We need a cover for the satellite aerial on top of a drone's rear arm.

The aerial is a helix 30 mm across on a base 38 mm across and 1.6 mm thick, 32 mm high in all. It stands in the middle of a round plastic dish. The dish is 50 mm across at its rim. A centring lip rises 2 mm from it, 46.7 mm outside at the foot and 46.4 mm at the top. Take the dish's upper face as the datum; the aerial stands on it.

Keep at least 5 mm of air round the helix and above it. The cover must pass satellite signals from the whole sky, shed rain and water jets, and take the knocks of packing. Total height above the dish: 50 mm at most. Temperature −20 to 50 °C; 40,000 a year.

Signals must pass on all sides, so metal and carbon-filled plastics are out. PC-ABS is transparent to radio and tough, and it moulds well as a plain cup.

The dome is 50 mm across at the foot, flush with the dish, and 43 mm high. With a wall of 1.6 mm its inside starts at 46.8 mm, which leaves 0.05 mm round the lip. The lip centres the dome and the wall's end stands on the dish, where it is bonded.

The sides lean in by 4.3°. This frees the part from the mould and matches the lip's taper. At the top of the helix the inside is still 42 mm across, so 6 mm of air remains round it, and 9.4 mm above. A 5 mm outer radius at the crown sheds water and knocks. The wall has the same thickness all over, so the signal meets no ribs or steps. The gate sits at the crown.

CAD program (FreeCAD, mm):

```python
"""RTK dome."""

import math
import FreeCAD as App
import Part
from FreeCAD import Vector

WALL = 1.6
DOME_D = 50
DOME_FOOT = 33
DOME_TOP = 76


def lean(length, draft):
    return abs(length) * math.tan(math.radians(draft))


def dome_skin(wall=0.0):
    radius = DOME_D / 2 - wall
    height = DOME_TOP - DOME_FOOT - wall
    skin = Part.makeCone(radius, radius - lean(height, 4.3), height, Vector(0, 0, 0))
    top = [e for e in skin.Edges if e.CenterOfMass.z > height - 0.01]
    return skin.makeFillet(5 - wall, top)


dome = dome_skin().cut(dome_skin(WALL))

result = dome
Part.show(result)
```
